- Job: fixed pin on which the idler gear of a cutting tractor's drive turns.
- Datum: outer face of a boss on the aluminium body; distances run inward.
- Boss: about 30 mm across, with a reamed through hole, 16 mm, from 0 to 18.5 mm. The pin goes in from outside and must come out that way for repair; nothing can push it from within.
- Gear: runs on a bronze bush, 12 mm bore, lying from 38 to 50 mm. It must stay there with little end play.
- Room: a gear case begins 55 mm in.
- Load: up to 800 N across the pin at 45.5 mm, in short peaks, in either direction.
- Outside end open to weather; inner end in a dry, closed bay.
- 1,000 a year.

The gear overhangs the boss, so the pin must be stiff and tight at its root. It is turned from C45 bar and zinc-plated.

A 20 mm land of 16.05 mm presses into the boss with 0.05 mm of interference and ends 1.5 mm past it. A head 22 mm across and 3 mm thick stops it at the outer face, which fixes the gear's place. The neck behind is 15.5 mm, so it passes the hole freely. Where the neck begins, at 20 mm, the load bends it with 800 × 0.0255 = 20 N m, or about 56 MPa, which C45 bears easily.

The journal is 11.95 mm for the 12 mm bush. Its shoulder stands at 37.9 mm and a circlip's groove runs from 50.1 to 51.2 mm. Pushed against the groove's far side, the 1 mm clip starts at 50.2 mm, which leaves the 12 mm bush 0.3 mm of end play.

An M6 thread, 10 mm deep from the head's face, takes a puller, since the pin can only be drawn outward. The fit presses with about 90 MPa on 900 mm², so at a friction of 0.15 to 0.2 the pull is 12 to 16 kN. An M6 screw of class 8.8 bears only 11.6 kN: use one of class 12.9, which bears 19.5 kN, and warm the boss to about 100 °C first.

The model, in FreeCAD:

```python
"""Idler stud. It lies along z: the boss's outer face is at z = -100, and inward is +z."""

import FreeCAD as App
import Part
from FreeCAD import Vector

Z = Vector(0, 0, 1)
PITCH = {3: 0.5, 4: 0.7, 5: 0.8, 6: 1, 8: 1.25, 10: 1.5, 12: 1.75}  # ISO 261, coarse
RUN = 0.05  # running clearance, taken off the shaft
TIGHT = 0.05  # interference of a press fit
COAT_GAP = 0.1  # end play between faces that turn on each other


def steps(start, *lands, edge=0.5):
    """Outline (diameter, z) of a stepped shaft from its lands (diameter, end); lands that stand higher get a chamfer."""
    outline, z = [], start
    for k, (d, end) in enumerate(lands):
        before = lands[k - 1][0] if k else 0
        after = lands[k + 1][0] if k + 1 < len(lands) else 0
        first, last = (max(d - other, 0) / 2 if other > d - 2 * edge - 0.8 else edge for other in (before, after))  # a low step is all chamfer
        outline += [(round(d - 2 * first, 6), z), (round(d, 6), z + first), (round(d, 6), end - last), (round(d - 2 * last, 6), end)]
        z = end
    return list(dict.fromkeys(outline))


STUD_FACE = -100
SPUR_Y = -50
SPUR_W = 12
IDLER_STUD = steps(STUD_FACE - 3, (22, STUD_FACE), (16 + TIGHT, -80), (15.5, SPUR_Y - SPUR_W - COAT_GAP), (12 - RUN, SPUR_Y + 3))
IDLER_STUD_GROOVE = (11.5, SPUR_Y + COAT_GAP, SPUR_Y + COAT_GAP + 1.1)  # DIN 471
IDLER_STUD_HOLE = (STUD_FACE - 3, 6, 14, 10)  # for the puller


def side_view(points):
    """An outline in x and z."""
    corners = [Vector(x, 0, z) for x, z in points]
    return Part.Face(Part.makePolygon(corners + corners[:1]))


def turn(profile):
    """Revolves an outline (diameter, z) about the z axis."""
    points = [(d / 2, z) for d, z in profile]
    points = [(0, points[0][1])] * (points[0][0] > 0) + points + [(0, points[-1][1])] * (points[-1][0] > 0)
    return side_view(points).revolve(Vector(0, 0, 0), Z, 360)


def groove(d, start, end):
    """The ring to cut away for a groove of bottom diameter d."""
    section = side_view([(d / 2, start), (d / 2 + 10, start), (d / 2 + 10, end), (d / 2, end)])
    return section.revolve(Vector(0, 0, 0), Z, 360)


def drill(mouth, d, depth, tap):
    """A tapped hole along +z from its mouth. depth: at full diameter; tap: depth of thread."""
    core = d - PITCH[d]
    profile = [(d, -1.5), (d, tap), (core, tap), (core, depth), (0, depth + 0.3 * core)]
    return turn([(diameter, mouth + z) for diameter, z in profile])


piece = turn(IDLER_STUD)
piece = piece.cut(groove(*IDLER_STUD_GROOVE))
piece = piece.cut(drill(*IDLER_STUD_HOLE))

result = piece
Part.show(result)
```
